Both ends of an oil-filled X-ray tube housing need an oil-tight closure that also holds what is inside, which makes 1,200 a year. The housing is 170 mm outside and 160 mm in the bore, with three 4.5 mm countersunk radial holes 9 mm from its end, evenly spaced, and its lead lining starts 29 mm in. Each closure carries an expansion bellows, 120 mm across and 36 mm high, on a central M6 stud 8 mm long that has a bonded seal and breathes to the outside, and three M5 pillars on a 141 mm circle that bring up to 100 N in any direction; the oil reaches 80 °C. A 2 mm lead disc, 153 mm across, is glued over the closure's inner end to stop the X-rays; it has holes for the pillars and, behind a lead baffle, a 6 mm hole by which the oil reaches the bellows.

Sealing decides this part, so I turn it from solid 6061 bar: spigot, groove and hollow come from one chucking and run true, with no casting pores for oil to creep through.

The spigot is 159.8 mm across, 0.1 mm clear all round, and 28 mm long, so it stops 1 mm short of the lining. A groove 2.3 mm deep takes a 155 x 3 O-ring; with the clearance its room is 2.4 mm, a squeeze of 20%. The groove lies further in than the three M4 threads, so the screws stay outside the oil. But on its way in the ring slides past the housing's three screw holes while it stands 0.6 mm proud of the bore, and their sharp inner edges would cut it. So I ask the housing's designer for a smooth 45° chamfer, 1 mm deep, on the inner edge of each hole. It opens the hole to 6.5 mm in the bore and ends over 7 mm short of the groove, so the ring still seals on an unbroken bore. No cap may be fitted without this chamfer, and the ring must be oiled. The housing's model still lacks the chamfer.

The hollow is 127.8 mm wide and 42 mm deep, which leaves the bellows about 4 mm at the side and 6 mm at the end. The 16 mm spigot wall has room for the M5 threads. The 8 mm floor takes the bellows' stud right through, as it must breathe. A 16 mm radius rounds the outer edge.

CAD program (build123d, mm):

```python
"""Tube cap."""

import math
from functools import cache
from typing import NamedTuple
from build123d import *

X, Y, Z = Vector(1, 0, 0), Vector(0, 1, 0), Vector(0, 0, 1)
CUT = Mode.SUBTRACT


def facing(at, way, across=None):
    """A place whose z points along way."""
    return Plane(origin=at, z_dir=way, x_dir=across or (Y if abs(Vector(way).X) > 0.9 else X - Vector(way) * Vector(way).X)).location


def ring_of(count, radius, start=0):
    """Points evenly spaced on a circle."""
    return [(radius * math.cos(a := math.radians(start + 360 * k / count)), radius * math.sin(a)) for k in range(count)]


class Screws(NamedTuple):
    """A pattern of like screws. Each place lies under a head, with the shank toward -z; grip is what they clamp."""
    standard: str
    d: float
    length: float
    grip: float
    places: tuple

    def moved(self, *frames):
        return self._replace(places=tuple(frame * at for frame in frames for at in self.places))

    def seen_from(self, frame):
        return self.moved(frame.inverse())


def screws(standard, d, length, grip, way, points):
    return Screws(standard, d, length, grip, tuple(facing(point, -Vector(way)) for point in points))


CAP = "ISO4762"
SUNK = "ISO10642"
TAPPING = "TAPPING"
PITCH = {3: 0.5, 4: 0.7, 5: 0.8, 6: 1, 8: 1.25, 10: 1.5, 12: 1.75, 16: 2}
PILOT = {2.9: 2.3, 4.2: 3.3}
WASHER = {4: (4.3, 9, 0.8), 6: (6.4, 12, 1.6), 10: (10.5, 20, 2), 12: (13, 24, 2.5)}
CEILING = 2990
RAIL_H = 95
SHOE_H = 25
BRIDGE_Y = -145
BRIDGE_DROP = 105
X_POSE, Y_POSE, Z_POSE = 260, 465, 450
RAILS = Pos(-280, -270, CEILING - SHOE_H - RAIL_H)
BRIDGE = RAILS * Pos(X_POSE, 0, -BRIDGE_DROP)
FRAME_T = 12
LIP_Z = 19
CARRIAGE = BRIDGE * Pos(0, BRIDGE_Y + Y_POSE, -LIP_Z)
SECTION_R, SECTION_STEP, SECTION_L, SECTION_WALL, WIPER_T = 77.5, 12.5, 810, 4, 6
RADIUS = [SECTION_R - k * SECTION_STEP for k in range(4)]
SECTIONS = [CARRIAGE * Pos(0, 0, -k * Z_POSE / 3 - min(k, 1) * WIPER_T) * Rot(0, 0, 30 + 60 * k) for k in range(4)]
LENGTH = [SECTION_L + max(k - 1, 0) * WIPER_T for k in range(4)]
SYNC_ANGLE = 146
SYNC_R = 9.5
SYNC_RISE = 3.75
SYNC_ROPE = 1.2
EYELET_Z = -30
ROPE_TAB_T = 3
SYNC_PULLEY = lambda k: Rot(0, 0, SYNC_ANGLE) * facing((RADIUS[k] - SECTION_WALL - 0.1, 0, 30 - LENGTH[k]), -X)
SYNC_LEG = lambda k: (SYNC_PULLEY(k) * Pos(SYNC_R, 0, SYNC_RISE)).position
EYELET = lambda k: Rot(0, 0, SYNC_ANGLE - 60) * facing((RADIUS[k], 0, EYELET_Z), X)
DECK_ANCHOR, TAB_ANCHOR = (tuple(SYNC_LEG(k).rotate(Axis.Z, angle))[:2] for k, angle in ((1, 90), (2, 60)))
ROPE_TAB_SCREW = screws(SUNK, 4, 12, ROPE_TAB_T + WASHER[4][2], -Z, [(*ring_of(3, RADIUS[1] - 4.5)[2], ROPE_TAB_T + WASHER[4][2])])
TUBE_D = 170
TUBE_WALL = 5
CAP_T = 22
CAP_SPIGOT = 28
TUBE_CAP_SCREWS = Screws(SUNK, 4, 12, TUBE_WALL, tuple(facing((x * TUBE_D / 2, y * TUBE_D / 2, -9), (x, y, 0), Z) for x, y in ring_of(3, 1)))
CAP_FLOOR = 8
CAP_INSIDE = facing((0, 0, CAP_T - CAP_FLOOR), -Z)
PILLAR_POINTS = ring_of(3, 70.5)
PILLAR_SEATS = screws(CAP, 5, 10, 0, Z, [(x, y, -CAP_SPIGOT) for x, y in PILLAR_POINTS])


def outline(*corners):
    """A closed sketch through (u, v) or (u, v, corner radius); (u, v, "via") is a point on an arc between its neighbours."""
    points, stops = [Vector(*c[:2]) for c in corners], []
    for k, corner in enumerate(corners):
        here, radius = points[k], corner[2] if len(corner) > 2 else 0
        if radius == "via" or not radius:
            stops.append((here, radius == "via"))
            continue
        back, on = (points[k - 1] - here).normalized(), (points[(k + 1) % len(points)] - here).normalized()
        half = math.radians(back.get_angle(on)) / 2
        leg, bulge = radius / math.tan(half), radius / math.sin(half) - radius
        stops += [(here + back * leg, False), (here + (back + on).normalized() * bulge, True), (here + on * leg, False)]
    edges = []
    for (a, a_via), (b, b_via), (c, _) in zip(stops, stops[1:] + stops[:1], stops[2:] + stops[:2]):
        if b_via:
            edges.append(Edge.make_three_point_arc(a, b, c))
        elif not a_via and (b - a).length > 1e-6:
            edges.append(Edge.make_line(a, b))
    face = Face(Wire(edges))
    return face if face.normal_at().Z > 0 else -face


def spin(*profile, mode=Mode.ADD, at=Location()):
    """Revolves the corners (r, z) about Z."""
    revolve(at * (Plane.XZ * outline(*profile)), Axis.Z.located(at), mode=mode)


@cache
def hole_shape(*profile):
    return Solid.revolve(Plane.XZ * outline(*profile), 360, Axis.Z)


def cut_holes(places, *profile):
    add([at * hole_shape(*profile) for at in places], mode=CUT)


def tap(*patterns, through=0):
    """Tapped holes behind the grip (pilot holes for tapping screws): blind, or through a wall of that thickness."""
    for s in patterns:
        r, top = PILOT.get(s.d, s.d) / 2, -s.grip
        if through:
            cut_holes(s.places, (0, top + 0.3), (r, top + 0.3), (r, top - through), (0, top - through))
        elif s.standard == TAPPING:
            cut_holes(s.places, (0, top), (r, top), (r, -s.length - 1), (0, -s.length - 1))
        else:
            pitch = PITCH[s.d]
            core, end = r - pitch / 2, -s.length - 2 * pitch
            cut_holes(s.places, (0, top), (r, top), (r, end), (core, end), (core, end - 2 * pitch), (0, end - 2 * pitch - 0.6 * core))


@cache
def make_tube_cap():
    with BuildPart() as part:
        r, fit_r = TUBE_D / 2, TUBE_D / 2 - TUBE_WALL - 0.1
        groove = [(fit_r, -24), (fit_r - 2.3, -24), (fit_r - 2.3, -20), (fit_r, -20)]  # for an O-ring 155 x 3
        spin((0, CAP_T - CAP_FLOOR), (fit_r - 16, CAP_T - CAP_FLOOR), (fit_r - 16, -CAP_SPIGOT), (fit_r - 1, -CAP_SPIGOT), (fit_r, 2 - CAP_SPIGOT), *groove, (fit_r, 0), (r, 0), (r, CAP_T, 16), (0, CAP_T))
        tap(TUBE_CAP_SCREWS, PILLAR_SEATS)
        tap(Screws(CAP, 6, CAP_FLOOR, 0, (CAP_INSIDE,)), through=CAP_FLOOR)
    return part.part


JOINTS, STOPS, LOOPS, COUPLES, FOLLOWERS, SPRINGS, DRIVES, TOOLS, CARRIES, MOUNTED, CABLES = ([] for _ in range(11))


def spot(frame, x=0, y=0, z=0):
    return list((frame * Pos(x, y, z)).position)


def cable(d, finish, *runs):
    """runs: (body, frame, point, point, ...), one after the other."""
    stops = [(body, Vector(spot(frame, *point))) for body, frame, *points in runs for point in points]
    legs = [(b[1] - a[1]) * (b[1] - a[1]).length for a, b in zip(stops, stops[1:])]  # the longer leg sets the way
    ways = [(legs[max(k - 1, 0)] + legs[min(k, len(legs) - 1)]).normalized() for k in range(len(stops))]
    CABLES.append({"d": d, "finish": finish, "through": [[body, list(at), list(way)] for (body, at), way in zip(stops, ways)]})


SECTION_BODIES = ("carriage", "second section", "third section", "column")
ROPE = "steel"


def arc_over(radius, *angles):
    return [(radius * math.cos(math.radians(a)), radius * math.sin(math.radians(a))) for a in angles]


for k, frame, anchor, top in ((1, CARRIAGE, DECK_ANCHOR, FRAME_T), (2, SECTIONS[1], TAB_ANCHOR, ROPE_TAB_SCREW.grip)):
    cable(SYNC_ROPE, ROPE, (SECTION_BODIES[k - 1], frame, (*anchor, top), (*anchor, 0)),
          (SECTION_BODIES[k], SECTIONS[k] * SYNC_PULLEY(k), *((x, y, SYNC_RISE) for x, y in arc_over(SYNC_R, 0, 45, 90, 135, 180))),
          (SECTION_BODIES[k + 1], SECTIONS[k + 1] * EYELET(k + 1), (-2, -25, 4), (0, -4, 3.5), (0, 0, 0), (0, 0, -SECTION_WALL - 3)))

result = make_tube_cap()
```
